A soft carrying case of 1.4 kg, packed, needs something to carry it by. It goes on the flat of one long side wall, which is 3 mm felt. The flat runs 216 mm between the corner curves. Take its middle as datum, with height measured from the case's underside: the wall is straight from 12 mm up, and a zip tape begins at 53 mm.

Four gloved or stiff fingers must get in behind it: allow a block 85 mm wide and 20 mm thick against the wall. Count on three times the weight when it is snatched up, about 41 N. The packed case may stick out no more than 35 mm on this side. We need 30,000 a year.

Webbing suits a felt wall: it can be sewn on, it spreads its pull, and it gives when the case is pushed into a bag. It is cut to length from 20 mm wide, 2 mm thick stock.

The middle 70 mm stands parallel to the wall with 27 mm clear behind it. Each end slopes down at 55° from a 16 mm bend. At 20 mm from the wall the opening is already about 96 mm wide, so the 85 mm hand block goes in. Outside, the webbing reaches 29 mm.

Each end finishes in a flat foot 30 mm long, sewn to the felt over 30 x 20 mm. Overall length on the wall is about 190 mm, inside the 216 mm flat. Centred 40 mm up, the webbing covers 30 to 50 mm and stays clear of the zip tape.

A 41 N snatch puts 41 / (2 × sin 55°) = 25 N in each sloping leg: 25 / (20 × 2) = 0.6 MPa. The seam in the felt matters more than the webbing.

The model, in CadQuery:

```python
"""Handle. The origin is the middle of the grip's inner face, 40 above the case's underside; x points up the wall, y along it and z away from it, and the wall's face is z = -27."""

import math
import cadquery as cq

HANDLE_W = 20
HANDLE_SPAN = 70
HANDLE_RISE, HANDLE_R, HANDLE_FOOT_R, HANDLE_SLOPE = 27, 16, 3, 55  # the rise is the room for four fingers between webbing and wall
WEBBING = 2
SIN, COS = math.sin(math.radians(HANDLE_SLOPE)), math.cos(math.radians(HANDLE_SLOPE))
HANDLE_LEG = (HANDLE_RISE - (HANDLE_R + HANDLE_FOOT_R + WEBBING) * (1 - COS)) / SIN

# centres of the two bends, in y and z
grip_y, grip_z = HANDLE_SPAN / 2, -HANDLE_R
foot_y = grip_y + (HANDLE_R + HANDLE_FOOT_R + WEBBING) * SIN + HANDLE_LEG * COS
foot_z = -HANDLE_RISE + WEBBING + HANDLE_FOOT_R
end_y = foot_y + 1.5 * HANDLE_W


def grip_bend(r):
    """Where the grip's bend meets the leg, at radius r."""
    return grip_y + r * SIN, grip_z + r * COS


def foot_bend(r):
    """Where the leg meets the foot's bend, at radius r."""
    return foot_y - r * SIN, foot_z - r * COS


half = (
    cq.Workplane("YZ")
    .moveTo(0, WEBBING)
    .lineTo(grip_y, WEBBING)
    .tangentArcPoint(grip_bend(HANDLE_R + WEBBING), relative=False)
    .lineTo(*foot_bend(HANDLE_FOOT_R))
    .tangentArcPoint((foot_y, -HANDLE_RISE + WEBBING), relative=False)
    .lineTo(end_y, -HANDLE_RISE + WEBBING)
    .lineTo(end_y, -HANDLE_RISE)
    .lineTo(foot_y, -HANDLE_RISE)
    .tangentArcPoint(foot_bend(HANDLE_FOOT_R + WEBBING), relative=False)
    .lineTo(*grip_bend(HANDLE_R))
    .tangentArcPoint((grip_y, 0), relative=False)
    .lineTo(0, 0)
    .close()
    .extrude(HANDLE_W / 2, both=True)
)

result = half.mirror("XZ", union=True)
```
